In each wheel drive of a home robot, one part must hold the gearmotor above the axle and keep the outer wheel bearing in its block. Measure from the axle's centre and the block's outer face. The block is 50 mm wide, ends 25 mm above the axle, and has four M4 threads on a 34 mm square. Its 28 mm bearing lies flush, and a 16 mm rotating spacer passes outward.

The gearmotor sits on the block's side. It has a 22 mm pilot and four M4 threads on a 35 mm circle, at 45°. Its toothed belt is 350 mm long on 48 and 16 teeth of 5 mm pitch, and needs tensioning. The belt pulls with up to 240 N, 13.5 mm outside the block's face; the pulleys begin at 7 mm. Forty a year, for dry rooms.

A flat plate does both jobs. The belt sets the motor 91.5 mm above the axle, so the plate is 50 mm wide and 140.5 mm high. I laser cut it from 3 mm S235 and zinc plate it.

- **Bearing:** a 24 mm hole covers the outer 2 mm of the bearing's ring and leaves the 16 mm spacer free.
- **Tension:** the pilot hole and the four screw holes are slots, 3 mm longer than wide, so the motor moves 1.5 mm either way.
- **Thickness:** with 2.2 mm screw heads on the 3 mm plate, 1.8 mm remains to the pulleys.

The belt pulls 12 mm outside the plate's middle: 240 × 12 = 2,880 N mm. The weakest section, across the lower motor slots, has 27 mm of width left. That gives 71 MPa even if the motor's face lends no stiffness, well under the steel's 235 MPa.

CAD program (build123d, mm):

```python
"""Motor plate. The origin is on the axle's centre line, with y up and z outward; the block's outer face, where the plate begins, is at z = 132."""

import math
from build123d import *

CUT = Mode.SUBTRACT
SIDES = (1, -1)  # the two signs, for mirrored places
PLATE_T = 3
BLOCK_X = 84
BLOCK_L = 48
BLOCK_W = 50
BLOCK_TOP = 25
BLOCK_HOLES = 34
PLATE_X = BLOCK_X + BLOCK_L
B6001 = (12, 28, 8, 17.1)
MOTOR_PCD, MOTOR_PILOT, TENSION = 35, 22, 3
DRIVE_BELT = (5, 48, 16, 350)


def outline(corners):
    """A face through corners (x, y) or (x, y, radius)."""
    points, ends, edges = [Vector(*c[:2]) for c in corners], [], []
    for k, corner in enumerate(corners):
        p, radius = points[k], corner[2] if len(corner) > 2 else 0
        a, b = (points[k - 1] - p).normalized(), (points[(k + 1) % len(points)] - p).normalized()
        half = math.radians(a.get_angle(b)) / 2
        ends.append((p + a * (radius / math.tan(half)), p + (a + b).normalized() * (radius / math.sin(half) - radius), p + b * (radius / math.tan(half))) if radius else (p, p, p))
    for k, (a, middle, b) in enumerate(ends):
        if a != b:
            edges.append(Edge.make_three_point_arc(a, middle, b))
        edges.append(Edge.make_line(b, ends[(k + 1) % len(ends)][0]))
    return Face(Wire(edges))


def both_sides(corners):
    """The corners of the half at +x, and their mirror image."""
    return (*corners, *((-c[0], *c[1:]) for c in reversed(corners)))


def pitch_radii(belt):
    return [belt[0] * teeth / (2 * math.pi) for teeth in belt[1:3]]


def centres(belt):
    """The distance between the pulleys that a stock belt gives."""
    large, small = pitch_radii(belt)
    free = belt[3] - math.pi * (large + small)
    return round((free + math.sqrt(free ** 2 - 8 * (large - small) ** 2)) / 4, 1)


def grid(dx, dy):
    return [(a * dx / 2, b * dy / 2) for a in SIDES for b in SIDES]


def on_circle(d, count=4, start=45):
    return [(d / 2 * math.cos(math.radians(start + k * 360 / count)), d / 2 * math.sin(math.radians(start + k * 360 / count))) for k in range(count)]


rise = centres(DRIVE_BELT)
with BuildPart() as p:
    with BuildSketch(Plane.XY.offset(PLATE_X)):
        add(outline(both_sides(((BLOCK_W / 2, -BLOCK_TOP, 6), (BLOCK_W / 2, rise + 24, 10)))))
        Circle(B6001[1] / 2 - 2, mode=CUT)
        with Locations(grid(BLOCK_HOLES, BLOCK_HOLES)):
            Circle(2.25, mode=CUT)
        with Locations((0, rise)):  # slots to tension the belt
            SlotOverall(MOTOR_PILOT + 0.4 + TENSION, MOTOR_PILOT + 0.4, rotation=90, mode=CUT)
            with Locations(on_circle(MOTOR_PCD)):
                SlotOverall(4.4 + TENSION, 4.4, rotation=90, mode=CUT)
    extrude(amount=PLATE_T)

result = p.part
```
